Inside the housing of a mains oil skimmer, a frame carries the gearmotor and wiring under a lift-off cover. We need 1,500 a year.

Datum: the cover's lower outside corner; x from the pulley side, y from the timer end, z up.

- Cover: 108 x 150 x 89 mm outside, walls 1.2 mm, open below and, but for a lip that hangs to 11 mm under the top, at x = 0. Its M4 screws enter both ends at x, z = 9.5, 63 and 82, 7.5.
- Motor inside the pulley side: 8 mm shaft along x at y 64, z 45; M4 screws at y 64 and 104, z 27 and 63. A shaft seal's lip, 12 mm across, runs on the frame's outer face.
- Below: a flat-topped base, y 12 to 80, spot-welded to the frame's underside.
- Cord bush at x, y = 30, 132 (hole 14 mm, 12.6 over flats). M4 studs at 66, 136; 47, 20; 25, 60; 50, 70.
- Belt pull of 32 N, 21 mm outside the wall; 100 N lift through the cover's screws.
- Coolant splash; wiring reachable with the cover off.

The motor needs one stiff wall and the wiring one floor, so the frame is an L in 1.5 mm 304, laser cut and folded. It stays open at the top and far side, where hands and motor come in.

Flanges 15 mm deep turn in at both ends of the wall and up at both ends of the floor. They stiffen the L and take the cover's screws. They stand 0.3 mm inside the cover's end walls, so that it slides over. At each corner the two flanges stop 1.5 mm apart, so neither bend runs into the other.

The screws go into clinch nuts in 5.4 mm holes. The lower holes come within 1.8 mm of a bend and the upper ones within 2.3 mm, less than twice the sheet's thickness, so all four are drilled after folding; cut flat, they could be pulled out of round.

The shaft passes a plain 9 mm hole, which leaves a flat ring for the seal's lip. The motor's holes are 4.5 mm, and those for the clinch studs 4 mm.

The model, in FreeCAD:

```python
"""Chassis."""

import math

import FreeCAD as App
import Part
from FreeCAD import Vector

THIN = 1.2
SHEET = 1.5
PLATE = 4
M4_CLEAR = 4.5
M4_CLINCH = 5.4
MOUNT_Z, BASE_H = 286, 46  # MOUNT_Z, FLOOR_Z and HEAD_Z count from the skimmer's lowest point, not from the datum
FLOOR_Z = MOUNT_Z + PLATE + BASE_H
BOX_W = 108
BOX_L = 150
BOX_H = 89
SEAM = 0.2  # between the floor's far edge and the cover
INSET = THIN + 0.3  # from the cover's outside to the chassis
FLANGE = 15  # on the chassis' ends
COVER_SCREWS = [(9.5, 63), (82, 7.5)]
CORD_AT = (30, 132)
BUSH_HOLE = 14
BUSH_FLATS = 12.6
EARTH_AT, FUSE_AT = (66, 136), (47, 20)  # x, y of M4 clinch studs in the floor
LOOP_AT, BRANCH_AT = (25, 60), (50, 70)  # and of those for two P-clips; the base hides their heads
FLOOR_STUDS = [EARTH_AT, FUSE_AT, LOOP_AT, BRANCH_AT]
BELT_Y = 64
HEAD_Z = 381
MOTOR_X = INSET + SHEET
MOTOR_HOLES = [(y, z) for y in (0, 40) for z in (-18, 18)]  # from the shaft
SHAFT_HOLE = 9


def bent(t, *corners):
    """Section of a folded sheet, from the corners of its middle line."""
    # the bends are square and all turn the same way
    ways = [(b - a).normalize() for a, b in zip(corners, corners[1:])]
    sides, ends = [], []
    for r in (t, 2 * t):  # inside and outside of the bends
        start = corners[0] + ways[1] * (1.5 * t - r)
        end = corners[-1] + ways[-2] * (r - 1.5 * t)
        side, at = [], start
        for corner, before, after in zip(corners[1:-1], ways, ways[1:]):
            centre = corner + (after - before) * (1.5 * t)
            first, last = centre - after * r, centre + before * r
            middle = centre + (before - after) * (r / math.sqrt(2))
            side += [Part.makeLine(at, first), Part.Arc(first, middle, last).toShape()]
            at = last
        side.append(Part.makeLine(at, end))
        sides.append(side)
        ends.append((start, end))
    inside, outside = sides
    start_cap, end_cap = [Part.makeLine(a, b) for a, b in zip(*ends)]
    return Part.Face(Part.Wire(inside + [end_cap] + outside[::-1] + [start_cap]))


mid, bend = SHEET / 2, 2 * SHEET
wall, front, rear = INSET + mid, INSET + mid, BOX_L - INSET - mid
top, edge = BOX_H - 2 * THIN, BOX_W - THIN - SEAM

# pulley wall and floor
y = INSET + bend
folded = bent(SHEET, Vector(wall, y, top), Vector(wall, y, mid), Vector(edge, y, mid))
folded = folded.extrude(Vector(0, BOX_L - 2 * y, 0))

# the wall's flanges
x = INSET + FLANGE
wall_flanges = bent(
    SHEET, Vector(x, front, bend), Vector(wall, front, bend), Vector(wall, rear, bend), Vector(x, rear, bend)
).extrude(Vector(0, 0, top - bend))

# the floor's flanges
x = INSET + FLANGE + SHEET
floor_flanges = bent(
    SHEET, Vector(x, front, FLANGE), Vector(x, front, mid), Vector(x, rear, mid), Vector(x, rear, FLANGE)
).extrude(Vector(edge - x, 0, 0))

chassis = folded.fuse(wall_flanges).fuse(floor_flanges).removeSplitter()

holes = [Part.makeCylinder(M4_CLINCH / 2, BOX_L, Vector(x, 0, z), Vector(0, 1, 0)) for x, z in COVER_SCREWS]

shaft = Vector(0, BELT_Y, HEAD_Z - FLOOR_Z)
holes.append(Part.makeCylinder(SHAFT_HOLE / 2, MOTOR_X, shaft, Vector(1, 0, 0)))
for y, z in MOTOR_HOLES:
    holes.append(Part.makeCylinder(M4_CLEAR / 2, MOTOR_X, shaft + Vector(0, y, z), Vector(1, 0, 0)))

x, y = CORD_AT
bush = Part.makeCylinder(BUSH_HOLE / 2, SHEET, Vector(x, y, 0))
flats = Part.makeBox(BUSH_HOLE, BUSH_FLATS, SHEET, Vector(x - BUSH_HOLE / 2, y - BUSH_FLATS / 2, 0))
holes.append(bush.common(flats))
holes += [Part.makeCylinder(2, SHEET, Vector(x, y, 0)) for x, y in FLOOR_STUDS]

for hole in holes:
    chassis = chassis.cut(hole)

result = chassis
Part.show(result)
```
